The shoulder bracket of a small robot arm stands on a rotating hub. We need the part between them, which must also hold down the inner ring of the hub's bearing. The datum is the turning axis and the bearing's top face.

1. The hub's rim runs from 40 to 50 mm diameter, 0.2 mm below the datum face, with four M2 threads on a 45 mm circle at 45° to the arm.
2. The bearing's inner ring runs from 50 to 55 mm diameter. Its outer ring stands still and must not be touched.
3. A fixed ring with a 58 mm bore surrounds the space above the bearing.
4. The bracket's base is 21 mm along the arm and 42 mm across it, with four M3 holes at ±5 mm along and ±7 mm across.
5. The hub is hollow for 6.8 mm below its rim.
6. The arm tips the joint with up to 1.5 N m.

Yearly need: 2,000.

A flat disc does this job, laser-cut from 2 mm 5052 and anodised. At 54 mm across it covers most of the inner ring's face and leaves 2 mm all round to the fixed ring. The hub's rim lies 0.2 mm low, so the four M2 screws pull the disc onto the bearing ring before it can touch the hub.

Those screws stand in pairs 31.8 mm apart, so 1.5 N m puts about 24 N on each. Their heads lie beside the bracket's base and can be reached with the bracket in place.

The bracket's M3 screws pass through 3.4 mm holes into lock nuts in the hub's hollow. Across a pair of those holes about 46 mm of sheet is left, and 1500 / 31 gives some 50 MPa even without help from the bracket. There is a 6.5 mm hole in the centre.

The part in build123d (millimetres):

```python
"""Turntable disc."""

import math
from functools import cache
from build123d import *

SHEET = 2
M2_CLEAR = 2.4
M3_CLEAR = 3.4
JOINT_HOLES = (14, 10)  # the bracket's four M3: across the arm, along it
TURNTABLE_D = 54
HUB_CIRCLE = 45
HORN_ACCESS = 6.5


def polar(radius, angle):
    return radius * math.cos(math.radians(angle)), radius * math.sin(math.radians(angle))


def circle_of_four(diameter, start=0):
    return [polar(diameter / 2, start + 90 * k) for k in range(4)]


def corners(along, across, x=0, y=0):
    return [(x + i * along / 2, y + j * across / 2) for i in (-1, 1) for j in (-1, 1)]


HUB_SCREWS = circle_of_four(HUB_CIRCLE, 45)
WEB_HOLES = corners(*JOINT_HOLES[::-1])


@cache
def turntable_disc_face():
    with BuildSketch() as face:
        Circle(TURNTABLE_D / 2)
        Circle(HORN_ACCESS / 2, mode=Mode.SUBTRACT)
        with Locations(*HUB_SCREWS):
            Circle(M2_CLEAR / 2, mode=Mode.SUBTRACT)
        with Locations(*WEB_HOLES):
            Circle(M3_CLEAR / 2, mode=Mode.SUBTRACT)
    return face.sketch


with BuildPart() as disc:
    extrude(turntable_disc_face(), SHEET)

result = disc.part
```
